Three rods carry a gripper's stripper star on its piston. Heights are from the piston's top face.

- Piston: aluminium, flange 5 mm thick, tapped holes possible. Nothing may stick out below the flange, where it lands on a step.
- Guide: a reamed 4 mm hole in hard-anodised aluminium, height 25.5 to 34 with the piston down. Stroke 5 mm.
- Star: a 4 mm socket from height 34.7 to 41.2, with an M3 set screw entering from the side at 37.5. It must be removable without damage to the rod's running face.
- Load when one stripper blade catches: up to 406 N push or 135 N pull on a rod, with some bending.
- Yearly need: 600.

The rod guides the star as well as pushing it, so it needs a ground running face and a strong core. I turn it from 42CrMo4, grind it to 3.92 mm, and blacken it. That is 0.08 mm under the reamed hole; the hard coat takes 0.03 mm of this and leaves 0.05 mm of play.

It is 41.2 mm long above its shoulder, which reaches the end of the socket, and 45.7 mm in all. The lower end is an M3 stud 4.5 mm long, 0.5 mm shorter than the flange is thick, so it cannot touch the step. The push goes through the shoulder, not the thread: 406 N on 5 mm² is 81 MPa, which the aluminium bears. The pull on the 2.3 mm relief behind the thread gives 33 MPa. Bending comes on top and is to be tested, as the stud is the weakest place.

At 37.5 mm a neck, 3.4 mm in diameter and 2.6 mm wide, takes the set screw's tip. It locks the star in height, and any burr stays below the running diameter.

The part in build123d (millimetres):

```python
"""Push rod.

Its z = 0 is the shoulder, on the piston's top face. HEIGHT, STAR_TOP, LEG_LOCK_Z and RING_TOP count from the gripper's mounting face.
"""

import math
from build123d import *

HEIGHT = 87.5
LEAD = 0.3  # chamfer on the rod's upper end
ROD_PLAY = 0.08  # each hard-coated face takes 0.03 of a play
STAR_T = 1.5
STAR_GAP = 0.2  # the ring piston lands first
STAR_TOP = HEIGHT + STAR_GAP + STAR_T
LEG_H = 11
LEG_SOCKET = 6.5
LEG_LOCK_Z = 81
RING_TOP = 43.5
PUSH_ROD_D = 4
PUSH_ROD_STUD = (3, 4.5)  # size, length; its tip stays off the step under the piston's flange
PUSH_ROD_NECK = (3.4, 2.6)  # diameter, width
PUSH_ROD_L = STAR_TOP - LEG_H + LEG_SOCKET - RING_TOP


def broken(*corners):
    """A turned contour through (r, z); a third size chamfers that corner, or ramps it by (across, along)."""
    points = []
    for before, (r, z, *size), after in zip((None, *corners), corners, (*corners[1:], None)):
        if not size:
            points.append((r, z))
            continue
        across, along = size[0] if isinstance(size[0], tuple) else size * 2
        for other in (before, after):
            radial = abs(other[1] - z) < 1e-6
            points.append((r + math.copysign(across, other[0] - r), z) if radial else (r, z + math.copysign(along, other[1] - z)))
    return points


def section(points):
    """A half section about z, to revolve."""
    with BuildSketch(Plane.XZ) as half:
        with BuildLine():
            Polyline(*points, close=True)
        make_face()
    return half.sketch


def groove(root_r, face_r, middle, width):
    """The half section of a square groove."""
    return section([(r, middle + z * width / 2) for r, z in ((root_r, -1), (face_r, -1), (face_r, 1), (root_r, 1))])


PUSH_ROD_R = (PUSH_ROD_D - ROD_PLAY) / 2
PUSH_ROD_OUTSIDE = broken((0, -PUSH_ROD_STUD[1]), (PUSH_ROD_STUD[0] / 2, -PUSH_ROD_STUD[1], 0.4), (PUSH_ROD_STUD[0] / 2, 0), (PUSH_ROD_R, 0),
                          (PUSH_ROD_R, PUSH_ROD_L, LEAD), (0, PUSH_ROD_L))
PUSH_ROD_RELIEF = (PUSH_ROD_STUD[0] / 2 - 0.35, PUSH_ROD_STUD[0] / 2, -0.5, 1)
PUSH_ROD_GROOVE = (PUSH_ROD_NECK[0] / 2, PUSH_ROD_R, LEG_LOCK_Z - RING_TOP, PUSH_ROD_NECK[1])

with BuildPart() as rod:
    revolve(section(PUSH_ROD_OUTSIDE), Axis.Z)
    for cut in (PUSH_ROD_RELIEF, PUSH_ROD_GROOVE):
        revolve(groove(*cut), Axis.Z, mode=Mode.SUBTRACT)

result = rod.part
```
